Twelve joints of each robot use our small drive, so this ring is needed 1,200 times a year. It closes the drive's output side, holds the output bearing in place and carries the shaft seal.

All distances run back from the output face, on the axis:
- A link turns with the output face at 0.
- Rotating sleeve: 33 across. Seal: 33 × 39 × 3.
- Crossed roller bearing 30 × 46 × 8: front face at 7. It must be clamped by its outer ring.
- Housing: 58 across, front face at 8.6, four M3 threads on a 52 circle.
- Supporting plate: 5 thick, from 1 to 6, with a 42 bore that locates the drive. Its four M3 screws go through you into the housing. In two of the twelve joints the drive hangs by its back, with no plate here.

The drive reacts 40 N m at peak. Hall dust must stay out.

The four mounting screws already run from the plate into the housing, so I let them do the clamping too. The ring's back stands at 8.5 and the housing at 8.6. That 0.1 mm gap makes sure that the screws press on the bearing and not on the housing. Where there is no plate, four short screws go in the same holes.

A recess 1.5 deep and 45.99 across grips the bearing's outer ring by 0.01. It centres the ring and holds it on until the drive is mounted.

The nose is 41.96 across and locates the drive in its plate. It ends 2 mm behind the turning link. Inside it the seal sits in a 39 bore.

Between plate and housing 2.5 mm of flange remain. The screws pull 3 mm outside the bearing's edge, so it is bent a little as well as squeezed. Its rim can tip by no more than the 0.1 mm gap before it meets the housing, and in ten of the joints the plate backs it. There each screw passes on 40/(4 × 0.026) = 385 N. I turn it from 7075 tube, part it off and drill it: short work, as 1,200 a year demands.

CAD program (build123d, mm):

```python
"""Small presser flange."""

from collections import namedtuple
from build123d import *

SLIP = 0.04
RING_FIT = 0.01  # by so much a rolling bearing's seats are tight
CLEAR = {2: 2.4, 2.5: 2.9, 3: 3.4, 4: 4.5, 5: 5.5, 6: 6.6}
SUNK_HEAD = {2.5: (5.6, 1.5), 3: (6.72, 2), 4: (8.96, 2.5), 5: (11.2, 3), 6: (13.44, 4)}
Drive = namedtuple("Drive", "name d length nose mount flange bolt_circle bolt bolt_angles out_d out_circle out_screw out_thread dowel dowel_length pilot "
                            "seal bearing_at bearing presser_circle ring gears key cover stator stator_bore stack hub rotor_bearing shaft_bore cap_circle dome board lead_hole")
Gears = namedtuple("Gears", "module ring suns planets faces")  # teeth of the ring; then for the output stage and the motor's stage: the sun's teeth, planets, face width
SMALL = Drive("Small", d=58, length=62, nose=2, mount=6, flange=42, bolt_circle=52, bolt=3, bolt_angles=range(45, 360, 90),
              out_d=33, out_circle=24, out_screw=3, out_thread=7.5, dowel=3, dowel_length=8, pilot=12, seal=39, bearing_at=7, bearing=(30, 46, 8), presser_circle=None,
              ring=47, gears=Gears(0.35, 120, (24, 12), (4, 3), (8, 3.5)), key=4, cover=47.5,
              stator=48, stator_bore=34, stack=10, hub=28, rotor_bearing="6800", shaft_bore=6, cap_circle=53, dome=46, board="Small", lead_hole=(-17, 8))
OUT_ANGLES = range(30, 360, 60)
SHIELD = 2
GEAR_CASE, GEAR_COVER_T, COIL_END = 15, 2.5, 1.75  # lengths along the axis; the coils stand out of the iron by COIL_END
PRESSER_LAP, PRESSER_GAP = 1.5, 0.1  # the presser flange is centred on the output bearing, and stands clear of the housing so that it clamps
CUT = Mode.SUBTRACT


def circle_of(at, diameter, angles, z=0):
    return [at * Rot(0, 0, a) * Pos(diameter / 2, 0, z) for a in angles]


def half_section(*corners):
    """Half the section of a round piece, from (diameter, z) or (diameter, z, chamfer)."""
    points, cut = [Vector(c[0] / 2, 0, c[1]) for c in corners], []
    for k, (corner, p) in enumerate(zip(corners, points)):
        near = (points[k - 1], points[(k + 1) % len(points)])
        cut += [p + (q - p).normalized() * corner[2] for q in near] if len(corner) > 2 else [p]
    return Face(Wire.make_polygon(cut))


def round_solid(*corners):
    return Solid.revolve(half_section(*corners), 360, Axis.Z)


def sink(places, *steps):
    """Cuts a round hole of (diameter, depth) steps at each place, against its z axis."""
    corners = [(d, -depth) for d, depth in steps]
    with Locations(*places):
        add(round_solid((0, corners[0][1]), *corners, *([(0, corners[-1][1])] if corners[-1][0] else [])), mode=CUT, clean=False)


def holes(places, d, depth, lead=0):
    sink(places, *([(d + 2 * lead, 0)] if lead else []), (d, lead), (d, depth))


def countersunk(places, d, depth):
    head = SUNK_HEAD[d][0]
    sink(places, (head, 0), (CLEAR[d], (head - CLEAR[d]) / 2), (CLEAR[d], depth))


Stations = namedtuple("Stations", "bearing face ring cover stator stator_end end shield board")


def stations(drive):
    """Where each part of a drive begins, from the output face back; face is the housing's."""
    bearing = -drive.bearing_at
    ring = bearing - drive.bearing[2]
    stator = ring - GEAR_CASE - GEAR_COVER_T
    end = stator - drive.stack - 2 * COIL_END - 2
    return Stations(bearing, bearing - PRESSER_LAP - PRESSER_GAP, ring, ring - GEAR_CASE, stator, end + 2, end, end - SHIELD, end - 2 * SHIELD)


def presser_screws(drive, z):
    return circle_of(Pos(), drive.presser_circle, OUT_ANGLES, z)


drive = SMALL

at, outside, seat = stations(drive), drive.d - SLIP, drive.bearing[1] + (-RING_FIT if drive is SMALL else SLIP)
back, floor = at.bearing - PRESSER_LAP, -drive.nose
nose = [(drive.flange - SLIP, floor, 0.4), (drive.flange - SLIP, -drive.mount), (outside, -drive.mount, 0.3)] if drive is SMALL else [(outside, floor, 0.3)]
with BuildPart() as presser:
    revolve(half_section((drive.seal, floor, 0.3), *nose, (outside, back, 0.3), (seat, back, 0.3), (seat, at.bearing), (drive.seal, at.bearing)))
    if drive is SMALL:
        holes(circle_of(Pos(), drive.bolt_circle, drive.bolt_angles, -drive.mount), CLEAR[drive.bolt], -drive.mount - back)
    else:
        countersunk(presser_screws(drive, floor), 3, floor - back)

result = presser.part
```
